This housing ties a wheel motor to its chassis and leads oil to a floating distributor. Heights run from its cam-ring face, in mm.

- Chassis face at 26: pilot 325, two opposite rows of five M20 on 380, 15° apart. Room 470 by 370 across, and up to height 140.
- Cam ring: sixteen M16 on 290, 5.7° either side of 22.5° and every 45° on; pins 8 mm on 304, at 10° and 190°. Its opening reaches radius 142 at 0°, 126 at 22.5°.
- Rotor radius 125, up to 9.
- Distributor diameters 140.92, 129.92, 117.92, ending at 40.5, 73.5, 105.5. It lifts 1.5 and takes oil at 50 and 82. Springs push on its end; a 12 mm screw at radius 41, 11.25°, times it.
- Two SAE code 62 3/4 ports; G1/2 drain and filler.
- End cover: four M16 on 170, at 72°, 108°, 216°, 324°.
- 350 bar in the lines, 10 in the case; torque 8,960 N m.
- Wheel load 50,000 N across the shaft, whose wheel face lies at -228; the lugs carry it to the chassis.
- 3,000 yearly.

Lugs, port block and tower make a shape that would waste most of a solid blank, so it is a cored sand casting in GJS-600, turned and drilled.

Two lugs, 21 mm thick and 420 mm over their ends, carry the bolt rows. Between them the body narrows to 332 mm to fit the room.

Bores of 141, 130 and 118 mm take the distributor with 0.08 mm of play. Two turned galleries, 16 mm high, feed it. The larger has about 21 mm of wall; as a plain thick ring at 350 bar it sees about 150 MPa. Three seal grooves part the galleries from each other and from the case.

Both ports share one milled face, 75 mm apart. Straight 15 mm drillings run from them to the galleries, one sloping 35°, so no cored passages are needed. Drain and filler reach the case through 12 mm holes.

Ten flutes take iron out of the tower between the places for the end screws. The cam-face O-ring groove runs inside the housing screws.

The part in build123d (millimetres):

```python
"""Valve cover."""

from math import acos, cos, degrees, radians, sin, tan
from build123d import *

EDGE = 1
STOCK, DRAFT = 3, 2  # of the castings
CARBIDE = 140  # point angle of carbide drills
CASE_R = 128
CASE_DEPTH = 18
CAM_R = 163
LOBES = 8
SCREW_D = 16
SCREW_HOLE = 17
SCREW_CIRCLE = 290
SCREW_SPREAD = 5.7
SINK_D = 26
SINK_DEPTH = 8
TAP_DRILL_D = 14
CAM_PIN_D = 8
CAM_PIN_R = 152
CAM_PIN_ANGLE = 10
CAM_PIN_DEPTH = 12
END_RING = (110, 2.5)
CAM_GROOVE = ((133.5, -15, 12), (169, 0, 36), (133.5, 15, 12))
FACE_GROOVE_W, FACE_GROOVE_DEPTH = 3.4, 1.9
LUG_R, WAIST_R, LUG_ANGLE, LUG_CORNER, LUG_UNDER, LUG_TOP = 210, 166, 31.5, 16, 5, 26
LUG_HOLES, LUG_HOLE_D, LUG_CIRCLE, LUG_STEP = 5, 22, 380, 15
PILOT_R, DECK, PILOT_CHAMFER, PILOT_RELIEF = 162.5, 40, 3, 2
TOWER_R, COVER_H, FOOT_BLEND = 98, 127, 16
FLUTES, FLUTE_R, FLUTE_ROOT, FLUTE_FOOT, FLUTE_BLEND = 10, 24, 86, 60, 14
PAD_Y, PAD_TOP, PAD_DRAFT, PORT_FACE = 103, 107, 5, 108
PORT_BLOCK = (226, 45, PORT_FACE + 2 * STOCK, 10, PAD_TOP, DRAFT, 6, 2)
NAME_PAD = (88, 0, -PAD_Y, 10, PAD_TOP - 5, PAD_DRAFT, 3, 4)
NAME_LEDGE = (42, 0, 2 - PAD_Y, 10, PAD_TOP + 1, PAD_DRAFT, 2, 1.5)
SPARE_BOSS = (33, 0, -145, 15, DECK + 19, PAD_DRAFT, 2, 4)
PORT_D, PORT_X, PORT_AT, PORT_DEPTH = 19, 37.5, 80, 14  # SAE J518 code 62 flange port 3/4
PORT_BOLTS, PORT_BOLT_D, PORT_CORE, PORT_TAP, PORT_DRILL = (50.8, 23.8), 10, 8.5, 18, 22
DUCT_D, DUCTS = 15, ((-PORT_X, -35, 52), (PORT_X, 3, 51))  # A and B: place, slope, length
DRAIN_X, DRAIN_Y, DRAIN_BORE = 90, 77, 12  # drain and filler
G_D = 20.96
G_CORE = 19
G_TAP = 18
G_DRILL = 22
G_SEAT_D = 34
G_SEAT_AT = PAD_TOP - 2
PORT_FACE_H = 66
STEPS = ((70.5, 42), (65, 75), (59, 107))  # distributor bores, radius and top: 1.1 x the area that parts the valve faces
GALLERY_R, GALLERY_H = (79, 71), 16
GLANDS = (31, 66, 98)
GLAND_W = 7.6
GLAND_DEPTH = 2.8
SLEEVE_BORE_R = 30
LOCK_R = 41
LOCK_HOLE_D, LOCK_SINK_D, LOCK_SINK = 12.1, 19, 12  # in the cover, with 1 free under the head
END_CIRCLE, END_ANGLES = 170, (72, 108, 216, 324)
BOLT_TAP, BOLT_DRILL = 28, 32
PLATE_AT = 82
RIVET_PITCH = (57, 25)
RIVET_D = 2.5
RIVET_L = 6
LOBE = 360 / LOBES
A_ANGLES, B_ANGLES = ([LOBE * (k + side / 4) for k in range(LOBES)] for side in (-1, 1))
UP = (Align.CENTER, Align.CENTER, Align.MIN)
DOWN = (Align.CENTER, Align.CENTER, Align.MAX)


def polar(r, angle):
    return r * cos(radians(angle)), r * sin(radians(angle))


SCREW_XY = [polar(SCREW_CIRCLE / 2, LOBE * (k + 0.5) + side * SCREW_SPREAD) for k in range(LOBES) for side in (-1, 1)]
CAM_PIN_XY = [polar(CAM_PIN_R, CAM_PIN_ANGLE + side) for side in (0, 180)]
LUG_XY = [polar(LUG_CIRCLE / 2, side + LUG_STEP * (k - LUG_HOLES // 2)) for side in (0, 180) for k in range(LUG_HOLES)]
BOLT_XY = [polar(END_CIRCLE / 2, a) for a in END_ANGLES]
DRAIN_XY = [(-DRAIN_X, DRAIN_Y), (DRAIN_X, DRAIN_Y)]
LOCK_XY = polar(LOCK_R, B_ANGLES[0])
PORT_PLANE = Plane((0, PORT_FACE, PORT_AT), x_dir=(1, 0, 0), z_dir=(0, 1, 0))
PLATE_PLANE = Plane((0, (PLATE_AT - DECK) * tan(radians(PAD_DRAFT)) - PAD_Y, PLATE_AT), x_dir=(1, 0, 0), z_dir=(0, *polar(1, 180 - PAD_DRAFT)))
PORT_BOLT_XY = [(x + i * PORT_BOLTS[0] / 2, k * PORT_BOLTS[1] / 2) for x in (-PORT_X, PORT_X) for i in (-1, 1) for k in (-1, 1)]
RIVET_XY = [(x * RIVET_PITCH[0] / 2, y * RIVET_PITCH[1] / 2) for x, y in ((-1, -1), (1, -1), (1, 1), (-1, 1))]


def cam_groove_corners(aside=0):
    """Corners (x, y, bend) of the cam O-ring's line, or of one that runs so far outside it."""
    points = [Vector(polar(r, LOBE * k + a)) for k in range(LOBES) for r, a, _ in CAM_GROOVE]
    corners = []
    for k, (*_, bend) in enumerate(CAM_GROOVE * LOBES):
        before, after = (points[k] - points[k - 1]).normalized(), (points[(k + 1) % len(points)] - points[k]).normalized()
        point = points[k] + (before + after).cross(Vector(0, 0, 1)) * aside / (1 + before.dot(after))
        corners.append((point.X, point.Y, bend + (aside if before.cross(after).Z > 0 else -aside)))
    return corners


def rounded(corners):
    """A polygon of (x, y) or (x, y, blend radius)."""
    with BuildSketch() as section:
        Polygon(*[p[:2] for p in corners], align=None)
        for x, y, blend in (p for p in corners if len(p) == 3):
            fillet(section.vertices().sort_by_distance((x, y, 0))[0], blend)
    return section.sketch


def cam_groove():
    with BuildPart() as groove:
        with BuildSketch():
            add(rounded(cam_groove_corners(FACE_GROOVE_W / 2)))
            add(rounded(cam_groove_corners(-FACE_GROOVE_W / 2)), mode=Mode.SUBTRACT)
        extrude(amount=FACE_GROOVE_DEPTH)
    return groove.part


def turned(points):
    """A half section of (r, z) or (r, z, blend radius), revolved about Z."""
    with BuildPart() as body:
        with BuildSketch(Plane.XZ):
            add(rounded(points))
        revolve(axis=Axis.Z)
    return body.part


def band(inner, outer, low, high):
    return [(inner, low), (outer, low), (outer, high), (inner, high)]


END_GROOVE = band((sum(END_RING) - FACE_GROOVE_W) / 2, (sum(END_RING) + FACE_GROOVE_W) / 2, COVER_H - FACE_GROOVE_DEPTH, COVER_H)


def point_length(d, angle=CARBIDE):
    return d / 2 / tan(radians(angle / 2))


def drilled(d, depth, thread_d=0, thread_depth=0, point=118):
    """A blind hole down from z = 0 with its point, and its thread if it is tapped."""
    mouth = [(thread_d / 2, 0), (thread_d / 2, -thread_depth), (d / 2, -thread_depth)] if thread_d else [(d / 2, 0)]
    return turned([(0, 0), *mouth, (d / 2, -depth), (0, -depth - point_length(d, point))])


def lug_outline(stock):
    """Two arcs on a diamond whose sides touch the waist."""
    lean = LUG_ANGLE + degrees(acos(WAIST_R / LUG_R))
    x, y = WAIST_R / cos(radians(lean)), WAIST_R / sin(radians(lean))
    with BuildSketch() as lugs:
        Polygon((x, 0), (0, y), (-x, 0), (0, -y), align=None)
        fillet(lugs.vertices().group_by(Axis.X)[1], WAIST_R)
        Circle(LUG_R + stock, mode=Mode.INTERSECT)
        fillet([v for v in lugs.vertices() if abs(v.X) > WAIST_R and abs(v.Y) > 1], LUG_CORNER)
    return lugs.sketch


def cast_pad(width, near, far, corner, top, draft, edge):
    """A drafted block that stands on the cover's deck, from y = near to far."""
    with BuildPart() as pad:
        with BuildSketch(Plane.XY.offset(DECK)), Locations((0, (near + far) / 2)):
            RectangleRounded(width, abs(far - near), corner)
        extrude(amount=top - DECK, taper=draft)
        fillet(pad.edges().group_by(Axis.Z)[-1], edge)
    return pad.part


def cover_casting():
    """The valve cover's outside as cast: pilot, fluted tower, port block, name pad with its ledge, spare boss and lugs."""
    top, rim, parting = COVER_H + STOCK, PILOT_R + STOCK - EDGE, LUG_UNDER - STOCK
    tower_r = lambda z: TOWER_R + (COVER_H - z) * tan(radians(DRAFT))
    with BuildPart() as flute:
        for z, r, root in ((FLUTE_FOOT, FLUTE_R / 3, tower_r(FLUTE_FOOT) + 0.2), (top + STOCK, FLUTE_R + EDGE, FLUTE_ROOT - EDGE)):
            with BuildSketch(Plane.XY.offset(z)), Locations((root + r, 0)):
                Circle(r)
        loft()
    with BuildPart() as casting:
        add(turned([(0, -STOCK), (CAM_R + 2, -STOCK), (CAM_R + 2.5, parting), (rim, DECK),
                    (tower_r(DECK), DECK, FOOT_BLEND), (tower_r(top), top), (0, top)]))
        with PolarLocations(0, FLUTES, 180 / FLUTES):
            add(flute.part, mode=Mode.SUBTRACT)
        fillet([e for e in casting.edges(Select.NEW) if e.center().Z < COVER_H], FLUTE_BLEND)
        for *sizes, blend in (PORT_BLOCK, NAME_PAD, NAME_LEDGE, SPARE_BOSS):
            add(cast_pad(*sizes))
            fillet(casting.edges(Select.NEW), blend)
        with BuildSketch(Plane.XY.offset(parting)):
            add(lug_outline(STOCK))
        extrude(amount=LUG_TOP + STOCK - parting, taper=DRAFT / 2)
    return casting.part


COVER_OUTSIDE = [(CAM_R, 0), (CAM_R + EDGE / 2, EDGE / 2), (CAM_R + EDGE / 2, LUG_UNDER), (LUG_R, LUG_UNDER), (LUG_R, LUG_TOP),
                 (PILOT_R - EDGE, LUG_TOP), (PILOT_R - EDGE, LUG_TOP + EDGE), (PILOT_R, LUG_TOP + PILOT_RELIEF),
                 (PILOT_R, DECK - PILOT_CHAMFER), (PILOT_R - PILOT_CHAMFER - EDGE / 2, DECK + EDGE / 2)]


def cover_bore():
    """Room for the block, then the distributor's three bores, up to the ledge that its springs bear on."""
    points = [(CASE_R, 0), (CASE_R, CASE_DEPTH)]
    for r, top in STEPS:
        points += [(r, points[-1][1]), (r, top)]
    return points + [(SLEEVE_BORE_R, points[-1][1]), (SLEEVE_BORE_R, COVER_H)]


def cover_grooves():
    """Galleries A and B, the glands of the three seals beside them, and that of the end cover's O-ring."""
    galleries = [band(r - EDGE, outer, top, top + GALLERY_H) for (_, top), (r, _), outer in zip(STEPS, STEPS[1:], GALLERY_R)]
    glands = [band(r - EDGE, r + GLAND_DEPTH, z - GLAND_W / 2, z + GLAND_W / 2) for (r, _), z in zip(STEPS, GLANDS)]
    return galleries + glands + [END_GROOVE]


with BuildPart() as cover:
    add(cover_casting())
    add(turned(COVER_OUTSIDE + [(COVER_OUTSIDE[-1][0], COVER_H)] + cover_bore()[::-1]), mode=Mode.INTERSECT)
    add([cam_groove(), *[turned(groove) for groove in cover_grooves()]], mode=Mode.SUBTRACT)
    with Locations(*LUG_XY):
        Hole(LUG_HOLE_D / 2)
    with Locations((0, 0, DECK + STOCK)), Locations(*SCREW_XY):
        Cylinder(SINK_D / 2, SINK_DEPTH + STOCK, align=DOWN, mode=Mode.SUBTRACT)
        Hole(SCREW_HOLE / 2)
    with Locations(*CAM_PIN_XY):
        add(drilled(CAM_PIN_D, CAM_PIN_DEPTH), rotation=(180, 0, 0), mode=Mode.SUBTRACT)
    with Locations((0, 0, COVER_H)):
        with Locations(*BOLT_XY):
            add(drilled(TAP_DRILL_D, BOLT_DRILL, SCREW_D, BOLT_TAP), mode=Mode.SUBTRACT)
        with Locations(LOCK_XY):
            CounterBoreHole(LOCK_HOLE_D / 2, LOCK_SINK_D / 2, LOCK_SINK)
    with Locations(PORT_PLANE):
        Box(2 * PILOT_R, PORT_FACE_H, 2 * STOCK + EDGE, align=UP, mode=Mode.SUBTRACT)
        with Locations((-PORT_X, 0), (PORT_X, 0)):
            add(drilled(PORT_D, PORT_DEPTH), mode=Mode.SUBTRACT)
        with Locations(*PORT_BOLT_XY):
            add(drilled(PORT_CORE, PORT_DRILL, PORT_BOLT_D, PORT_TAP), mode=Mode.SUBTRACT)
        for x, slope, length in DUCTS:
            with Locations((x, 0)):
                add(drilled(DUCT_D, length), rotation=(-slope, 0, 0), mode=Mode.SUBTRACT)
    with Locations((0, 0, G_SEAT_AT)), Locations(*DRAIN_XY):
        Cylinder(G_SEAT_D / 2, COVER_H, align=UP, mode=Mode.SUBTRACT)
        add(drilled(G_CORE, G_DRILL, G_D, G_TAP), mode=Mode.SUBTRACT)
        Hole(DRAIN_BORE / 2)
    with Locations(PLATE_PLANE), Locations(*RIVET_XY):
        add(drilled(RIVET_D, RIVET_L + EDGE), mode=Mode.SUBTRACT)

result = cover.part
```
